To keep motor vibration out of its picture, a small drone's downward camera hangs from a plate on four soft rubber balls, and this is that plate; two are made a year. Taking the middle of the four balls as datum, they sit 29 mm to each side and 12 mm ahead and behind, and each ends in a 6 mm neck with a groove 3 mm wide and an 8 mm lip that must button through by hand. The camera weighs 9 g, measures 26 × 14 mm, and is stuck underneath, centred 22 mm to one side.

With a 9 g camera, strength is no concern; the plate has to fit the rubber and give the camera a flat face. The groove settles the thickness at 3 mm and the neck settles the four holes at 6 mm.

The outline is 72 × 38 mm, which leaves 4 mm of material outside each hole in both directions, enough to push a lip through without splitting the edge. It also covers the camera, whose far side ends 35 mm from the middle, 1 mm inside the plate. The camera passes between the balls' lips with 1 mm to spare on each side.

There is a 16 mm square window in the middle, which stops 1 mm short of the camera's bonding face. The outer corners are rounded at 6 mm.

I print it flat in PETG. It needs no supports, and a spare can be run off whenever one is lost.

The model, in FreeCAD:

```python
"""Gimbal plate."""

import FreeCAD as App
import Part
from FreeCAD import Vector

CORNERS = ((-1, -1), (1, -1), (1, 1), (-1, 1))


def corners(x, y, about_y=0):
    return [(sx * x, about_y + sy * y) for sx, sy in CORNERS]


def rounded_box(length, width, height, radius):
    box = Part.makeBox(length, width, height, Vector(-length / 2, -width / 2, 0))
    upright = [e for e in box.Edges if abs(e.Vertexes[0].Z - e.Vertexes[1].Z) > height / 2]
    return box.makeFillet(radius, upright)


HUB_ROUND = 6
DAMPER_NECK_D = 6
DAMPED_T = 3
CRAFT_ROUND = 4
GIMBAL = (72, 38)
GIMBAL_WINDOW = (36, 16)
GIMBAL_DAMPERS = corners(29, 12)

plate = rounded_box(*GIMBAL, DAMPED_T, HUB_ROUND)
plate = plate.cut(rounded_box(GIMBAL_WINDOW[1], GIMBAL_WINDOW[1], DAMPED_T, CRAFT_ROUND))
for x, y in GIMBAL_DAMPERS:
    plate = plate.cut(Part.makeCylinder(DAMPER_NECK_D / 2, DAMPED_T, Vector(x, y, 0)))

result = plate
Part.show(result)
```
